The wearer's hand is led by a powered forearm and needs something to hold. From the middle of the forearm's end face:

- Two round sockets, 8.5 wide and 28 deep, lie 20 apart, one in front of the other. An M5 set screw presses into each, 17 from the mouth.
- The fist's centre is 40 beyond the end face and 55 toward the body. The fist closes round a line from front to rear, and is up to 100 wide.
- The distance must be adjustable for the wearer.

The relaxed arm weighs 25 N on the grip. If the hand is blocked, the drives press across the forearm with up to 235 N. Bare skin, indoors. Left and right are needed, two a year.

One 12 mm rod can be grip, frame and fixing at once, so nothing has to be welded. Stainless 304 suits bare hands and bends cold. Six bends on an 18 mm centre-line radius make a rectangle with two legs, which slide in the sockets until the set screws hold them.

The rectangle is 116 x 55 on its centre line. That leaves 104 clear for the fist and puts the grip 55 inward. The legs are 64 long: 24 in the sockets and 40 free. Legs that filled the sockets' 28 could only be moved outward. These can go 4 inward before they meet the sockets' ends, and 4 outward before the set screws miss them, so the reach is 36 to 44. For a shorter reach, both legs must be sawn off by the difference; a longer one needs a loop with longer legs. It is symmetrical, so it serves either hand.

The arm's 25 N acts 55 mm off the legs and twists the pair: 25 x 55/20 x 40 = 2.75 Nm in each, or 16 MPa. A blocked 235 N gives about 152 MPa by the same sum, and 168 MPa at the longest reach of 44; 304 yields at about 205 MPa. An 8 mm rod would suit the sockets of 8.5, but a blocked hand would bring it to about 515 MPa, and 93 N would already bend it.

So the forearm's designer is asked for sockets 12.5 wide in place of 8.5, and for an end 18 thick in place of 12. The loop can't be fitted without them. Beside each rod 6 is then left for its set screw, which must be an M5 x 6. The M5 holes between the sockets keep 1.25 of wall on each side.

The model, in CadQuery:

```python
"""Hand loop. One rod: a rectangle on z = 0, whose side at +x is the grip, and two legs that run back into the forearm.

The forearm's end face lies on z = 40, and +x points toward the body."""

import cadquery as cq

FOREARM = 340
ROD_CHAMFER = 0.5
WRIST = 283
WRIST_LONG = 34
ROD_SOCKET, ROD_SLIDE = 28, 4  # the legs stop short of the sockets' ends, so that the grip can also move inward
LOOP_D, LOOP_WIDE, LOOP_LONG, LOOP_BEND, LOOP_APART = 12, 55, 116, 18, 20
WRIST_END = WRIST + WRIST_LONG / 2
LOOP_LEG = FOREARM - WRIST_END + ROD_SOCKET - ROD_SLIDE

half = [(0, LOOP_APART / 2, LOOP_LEG), (0, LOOP_APART / 2, 0), (0, LOOP_LONG / 2, 0), (LOOP_WIDE, LOOP_LONG / 2, 0)]
path = cq.Wire.makePolygon(half + [(x, -y, z) for x, y, z in half[::-1]]).fillet(LOOP_BEND)

result = (
    cq.Workplane("XY", origin=half[0])
    .circle(LOOP_D / 2)
    .sweep(path)
    .faces(">Z")
    .edges()
    .chamfer(ROD_CHAMFER)
)
```
